- Inside a hollow crossbeam, a test head slides sideways at 50 mm/s. This part holds the elastic buffer that ends its travel on one side.
- Datum: the inner face of the beam's steel end plate. The head's edge must stop 121 mm from it.
- The buffer is a urethane sleeve, 40 mm across and 15 mm long. Its M6 screw reaches 10 mm beyond the sleeve's back.
- The buffer's axis lies 25 mm above the end plate's lower edge.
- Load: 4 kN along the axis, the drive's peak.
- Indoors, inside the beam.
- Quantity: 10 a year.

Of the 121 mm, the sleeve takes 15, so the post is 106 mm long. It is a piece of 40 mm square S235 bar, sawn to length and welded to the end plate.

The 40 mm side matches the sleeve's diameter, so the urethane is backed right across and cannot fold over an edge. It also leaves 5 mm above the plate's lower edge. The 4 kN push makes only 4,000 / 1,600 = 2.5 MPa; a thinner bar would be strong enough but would not support the sleeve.

One M6 thread, 16 mm deep, takes the buffer's screw with 6 mm to spare. It is drilled in a jig before welding, while the bar is still easy to hold.

CAD program (CadQuery, mm):

```python
"""Near stop post."""

import cadquery as cq

PITCH = {3: 0.5, 4: 0.7, 5: 0.8, 6: 1, 8: 1.25, 10: 1.5, 12: 1.75, 16: 2}
DRILL_POINT = 0.3  # height of a 118 degree point over its diameter

BEAM_HALF_Y = 714
HEAVY = 25
MILL_STOCK = 2  # comes off each seat of a weldment after welding
FACED = HEAVY - MILL_STOCK
TRAVERSE_RANGE = (-325, 475)

END_IN_Y = BEAM_HALF_Y - FACED  # the end plates lie over the sides' ends, so that nothing stands in the way of their cutter
HEAD_FROM = -245
HEAD_TO = 185
SLEEVE_D = 40
SLEEVE_L = 15
STOP_POST_L = [END_IN_Y - abs(end + way) - SLEEVE_L for end, way in zip((HEAD_FROM, HEAD_TO), TRAVERSE_RANGE)]

length = STOP_POST_L[0]
size = 6
depth = min(STOP_POST_L)
small = size - PITCH[size]
deep = depth + 1.6 * PITCH[size]

# Blind M6 thread in the top, with its pilot hole and drill point
tapped_hole = (
    cq.Workplane("XZ", origin=(0, 0, length))
    .polyline([
        (0, 0),
        (size / 2, 0),
        (size / 2, -depth),
        (small / 2, -depth),
        (small / 2, -deep),
        (0, -deep - DRILL_POINT * small),
    ])
    .close()
    .revolve(360, (0, 0), (0, 1))
)

result = (
    cq.Workplane("XY")
    .box(SLEEVE_D, SLEEVE_D, length, centered=(True, True, False))
    .cut(tapped_hole)
)
```
